- Guides the slotted stay of a fold-down door, and keeps a friction pack squeezed so that the door stays where it is let go.
- Datum: face of a fixed bracket with an M5 thread. The bush stands on that face.
- The pack on it, in order: nylon washer 1.6 mm, stay 3 mm, nylon washer 1.6 mm, three disc springs stacked in series. Washer bores are 8.4 mm, the stay's slot is 8.2 mm wide.
- The disc springs are 16 mm across with 8.2 mm holes, 0.9 mm high when free. They give the wanted 135 N at 0.63 mm each.
- A shaken table passes 13.3 mm from the bracket's face. Bush and screw must stay clear of it.
- With the door level and a full tray on it, the slot's end pulls sideways with 235 N.
- Dry sliding at each opening, up to 65 °C, 70% ethanol.
- Quantity: 1,600 a year.

The friction has to come from the springs and not from how hard someone turns the screw. So the bush is a fixed distance piece: the screw clamps it to the bracket, and its length alone sets the squeeze.

- **Length under the flange:** 3 + 2 x 1.6 + 3 x 0.63 = 8.09 mm. The three springs are then pressed by 3 x 0.27 = 0.81 mm for 135 N, so 0.1 mm of washer wear costs only about 9 N.
- **Body:** 8 mm across, to run in the 8.2 mm slot. The slot's end bears with 235 / (8 x 3) = 10 MPa. Phosphor bronze slides dry on the stay at that pressure.
- **Flange:** 15 mm across, well over the springs' 8.2 mm holes, and 2.5 mm thick. It is countersunk so that an M5 screw lies flush. The whole stands 10.6 mm off the bracket and clears the table by 2.7 mm; a raised screw head would use that up.

It is turned from bar, with the countersink cut in a second chucking.

CAD program (OpenSCAD, mm):

```openscad
// Guide bush.

$fn = 96;

SUNK = 2.24;  // ISO 10642 head over thread diameter
LINK_T = 3;
NYLON_T = 1.6;
DISCS = 3;
DISC_H = 0.63;
GUIDE_BUSH_L = LINK_T + 2 * NYLON_T + DISCS * DISC_H;
BUSH_D = 8;
BUSH_BORE = 5.2;
GUIDE_FLANGE = 2.5;

r = BUSH_D / 2;
bore = BUSH_BORE / 2;
top = GUIDE_BUSH_L + GUIDE_FLANGE;
head = SUNK * 5 / 2;

// A half section of (r, z), revolved about z.
module turned(profile) {
    rotate_extrude()
        polygon(profile);
}

turned([
    [bore, 0],
    [r, 0],
    [r, GUIDE_BUSH_L],
    [7.5, GUIDE_BUSH_L],
    [7.5, top],
    [head, top],
    [bore, top - head + bore]
]);
```
